Two air cylinders share one flat end cap, and a single seal has to keep them tight to the outside and to each other.

Its groove is in the body's face, 2.2 mm wide and 1.35 mm deep; the cap lies flat on top, metal to metal. Take the point midway between the bores as datum. The groove's centre line follows half circles of 12.2 mm radius about points 14.25 mm to the left and right, joined by straight runs above and below. A straight bar crosses the datum, leaning 25° from upright, and meets both straight runs.

Either side of the bar may hold 10 bar while the other is vented, and they swap at every cycle. The air is oiled or dry, at -25 to +70 °C. Workshop fitters replace the seal by hand, so it must not go in as loose lengths. Yearly need: 1,000.

A bought O-ring could follow the outer loop but not the bar, and loose cord would leak where the two meet. The seal is therefore moulded in one piece from nitrile, which suits oiled and dry air. The mould has two plates and parts in the cord's middle plane.

The loop's cord is 1.7 mm thick. In a groove 1.35 mm deep it is squeezed by 0.35 mm, about a fifth. It fills 2.27 of the groove's 2.97 mm², so the rubber has room to spread and the cap can still close metal to metal.

The bar is 1.66 mm thick, a squeeze of 19 per cent. It runs between the centre lines of the two straight runs and merges with them, so there is no joint for air to pass when the pressure changes sides.

The part in CadQuery (millimetres):

```python
"""Cap seal. One moulded cord round both bores with a bar between them; its middle plane is z = 0."""

from math import hypot, radians, tan
import cadquery as cq

ROD_PITCH = 28.5
ROD_X = ROD_PITCH / 2
SEAL_R, SEAL_SLANT = 12.2, 25  # centre line of the cap seal, and the lean of its bar between the bores
SEAL_CORD = 1.7
SEAL_BAR_CORD = 1.66
SEAL_BAR_X = SEAL_R * tan(radians(SEAL_SLANT))

path = (
    cq.Workplane("XY")
    .moveTo(-ROD_X, SEAL_R)
    .lineTo(ROD_X, SEAL_R)
    .threePointArc((ROD_X + SEAL_R, 0), (ROD_X, -SEAL_R))
    .lineTo(-ROD_X, -SEAL_R)
    .threePointArc((-ROD_X - SEAL_R, 0), (-ROD_X, SEAL_R))
    .close()
)
seal = (
    cq.Workplane("YZ", origin=(-ROD_X, SEAL_R, 0))
    .circle(SEAL_CORD / 2)
    .sweep(path, transition="transformed")
)
bar = (
    cq.Workplane(cq.Plane((0, 0, 0), xDir=(SEAL_R, SEAL_BAR_X, 0), normal=(-SEAL_BAR_X, SEAL_R, 0)))
    .circle(SEAL_BAR_CORD / 2)
    .extrude(hypot(SEAL_BAR_X, SEAL_R), both=True)
)

result = seal.union(bar)
```
